Inside a micro servo, a plastic boss hangs from a deck and holds the output's shaft. This part braces the boss when a blocked output tips it, with about 60 N across the case in either direction. Measured down from the deck, the boss tapers from 4.4 mm to a straight end, 4.2 mm across, that runs from 2.6 to 5.7 mm. Three ribs, on both sides and at one end, face the boss's axis at a radius of 4.69 mm at the deck; they open out by 0.6° and end 4.9 mm down. On the fourth side another boss, 3.1 mm across, stands 6.0 mm from the axis. The part goes in from below and must not turn. Yearly quantity: 300,000.

The job is to fill the gap between boss and ribs, so the part is a plain ring, moulded in black ABS. Strength is no issue: 60 N over a seat 4.17 × 1.9 mm is under 8 MPa.

It is 9.4 mm across at the deck and follows the ribs' 0.6° taper, so it presses against them along 4.6 mm. The bore grips only the straight end of the boss, with 0.03 mm of press. Above that it opens to 4.8 mm and clears the tapered part, so the ring is not held on two diameters at once.

A full circle would hit the neighbouring boss, whose face is 4.45 mm from the axis. A flat at 4.3 mm clears it by 0.15 mm. The press fit holds the ring, and the flat would stop it after about 13° of turn. Bevels at the bore and the upper rim lead it in.

The part in build123d (millimetres):

```python
"""Pivot body. Stands where a positioning servo has its potentiometer, and braces the shaft's boss against the case's ribs; the flat clocks it.

z = 0 is the ring's lower end, 4.9 mm under the deck, and +z runs up to the deck. GEAR_DECK, PIVOT_Z and PIVOT_SEAT_TOP are heights over the underside of the servo's case."""

from math import radians, tan
from build123d import *

DRAFT = 0.6
GEAR_DECK = 14.6  # underside of the middle case's deck
LEAD_IN = 0.3
STEEP = 60
SLIP = 0.1
SEAT_PRESS = 0.03
PIVOT_D, PIVOT_FLAT, PIVOT_Z = 9.4, 4.3, 9.7
PIVOT_BORE = 4.8
PIVOT_SEAT_D = 4.2
PIVOT_SEAT_TOP = 12.0
HANGING = (Align.CENTER, Align.CENTER, Align.MAX)
SLOPE = tan(radians(DRAFT))


def led_in_hole(d, depth, angle=90, lead=LEAD_IN):
    """A hole with a lead-in of this depth and cone angle at its mouth."""
    return CounterSinkHole(d / 2, d / 2 + lead * tan(radians(angle / 2)), depth, angle)


def pivot_outline(inset=0.0):
    with BuildSketch() as body:
        Circle(PIVOT_D / 2 - inset)
        with Locations((PIVOT_FLAT - inset + PIVOT_D / 2, 0)):
            Rectangle(PIVOT_D, PIVOT_D, mode=Mode.SUBTRACT)
    return body.sketch


height, seat = GEAR_DECK - PIVOT_Z, PIVOT_SEAT_TOP - SLIP - PIVOT_Z
with BuildPart() as body:
    extrude(pivot_outline(-height * SLOPE), height, taper=DRAFT)
    chamfer(body.edges().group_by(Axis.Z)[-1], LEAD_IN)
    with Locations((0, 0, height)):
        Cone(PIVOT_BORE / 2 - (height - seat) * SLOPE, PIVOT_BORE / 2, height - seat, align=HANGING, mode=Mode.SUBTRACT)
    chamfer(body.faces().sort_by(Axis.Z)[-1].inner_wires().edges(), LEAD_IN)
    with Locations((0, 0, seat)):
        led_in_hole(PIVOT_SEAT_D - SEAT_PRESS, seat, STEEP)

result = body.part
```
